The oven's circulating fan needs a hub between its wheel and the motor shaft. The hub stays on the wheel for good, but wheel and hub must come off the shaft from the inlet side.

Distances run from the wheel disc's motor-side face towards the inlet. The disc is 1 mm stainless steel 304, 152 mm across, with a 14.1 mm centre hole. Its blades begin 40 mm from the axis. Air enters through a 90 mm opening at 25 mm. On the motor side, a wall stands 5 mm from the disc.

The shaft is 7.97 mm thick and ends at 16 mm. A flat, 0.5 mm deep, runs along its last 17 mm.

The motor gives at most 40 W at 2,800 rpm, so the torque is 40 / 293 = 0.14 N·m. The hub runs in moist air at up to 250 °C. We build 1,000 fans a year.

At 2,800 rpm the wheel must run true, so the 8 mm bore is reamed in the same chucking that turns the 14 mm spigot for the disc. The bar is 304, like the wheel, so the two can be welded and both stand the moist heat.

The spigot passes through the disc and stands out 1 mm behind it, still 4 mm from the wall. A 20 mm shoulder holds the disc square. The body ends at 14 mm, and the shaft reaches 2 mm beyond it. At 20 mm diameter it covers only 20² / 90² = 5% of the air inlet.

An M4 set screw, 8 mm from the disc's rear face, presses on the shaft's flat. The torque is only 0.14 / 0.004 = 35 N at the shaft's surface, so one screw is enough. The 6 mm wall gives it thread for one and a half diameters. Vibration and repeated heating could work it loose, and common thread glue does not stand 250 °C, so the screw is 10 mm long and an M4 jam nut locks it against the hub. The blades start 40 mm out, which leaves room for a short key.

The part in OpenSCAD (millimetres):

```openscad
// Wheel hub.

$fn = 96;

T = 1;
SHAFT_D = 8;
HUB_D = 20;
HUB_L = 14;
SPIGOT_D = 14;
SET_SCREW_D = 4;
SET_SCREW_Z = 8;
SET_SCREW_DEPTH = 8;
CHAMFER = 0.5;
eps = 0.01;

// Hub, spigot and shaft bore
module body() {
    rotate_extrude()
        polygon([
            [SHAFT_D / 2, -T],
            [SPIGOT_D / 2, -T],
            [SPIGOT_D / 2, T],
            [HUB_D / 2, T],
            [HUB_D / 2, HUB_L - CHAMFER],
            [HUB_D / 2 - CHAMFER, HUB_L],
            [SHAFT_D / 2, HUB_L]
        ]);
}

// Radial hole from the +x side into the bore
module set_screw_hole() {
    translate([HUB_D / 2 - SET_SCREW_DEPTH, 0, SET_SCREW_Z])
        rotate([0, 90, 0])
            cylinder(d = SET_SCREW_D, h = SET_SCREW_DEPTH + eps);
}

difference() {
    body();
    set_screw_hole();
}
```
